- Job: stands under one corner leg of an outdoor switchgear frame and spreads its load on a concrete block.
- Leg: steel angle 100 x 100 x 10, upright. Take the outer corner of the angle as the datum, with its flanges along +x and +y. The joint to the leg is permanent.
- Block: level concrete. Two M20 anchors hold each foot; they may stand wherever the foot wants them. Their nuts have a flange 42 across and need room for a socket.
- Anchors drilled on site may be 2 mm out of place.
- Load: up to 15 kN down, with the line's pull included.
- Environment: rain and standing water for decades.
- Quantity: 800 a year.

The foot only has to spread 15 kN and give two anchors room, so a flat plate is enough. I cut it by laser from 20 mm S235. It is welded to the lower leg section and galvanised with it, so the zinc also covers the weld.

The plate is 170 square. Less its holes, that is 28,000 mm², or 0.54 MPa on average on the concrete. It reaches 32 mm beyond the angle's outer faces, which leaves a ledge for the weld.

Both anchors stand on the angle's inner side, at (105, 48) and (48, 105). The nut's flange then clears the nearer leg face by 48 - 10 - 21 = 17 mm, which leaves room for a socket. The holes are 24 mm, so an M20 anchor may be 2 mm out in any direction. The corners have a 6 mm radius.

CAD program (OpenSCAD, mm):

```openscad
// Foot.

$fn = 96;

foot_w = 170;
foot_t = 20;
foot_out = 32;
corner_r = 6;
anchors = [[105, 48], [48, 105]];
anchor_hole = 24;
eps = 0.01;

module rounded(w, h, r) {
    offset(r = r)
        square([w - 2 * r, h - 2 * r], center = true);
}

module drill(d, z0, z1, places = [[0, 0]]) {
    for (p = places)
        translate([p[0], p[1], z0 - eps])
            cylinder(d = d, h = z1 - z0 + 2 * eps);
}

difference() {
    translate([foot_w / 2 - foot_out, foot_w / 2 - foot_out, 0])
        linear_extrude(foot_t)
            rounded(foot_w, foot_w, corner_r);
    drill(anchor_hole, 0, foot_t, anchors);
}
```
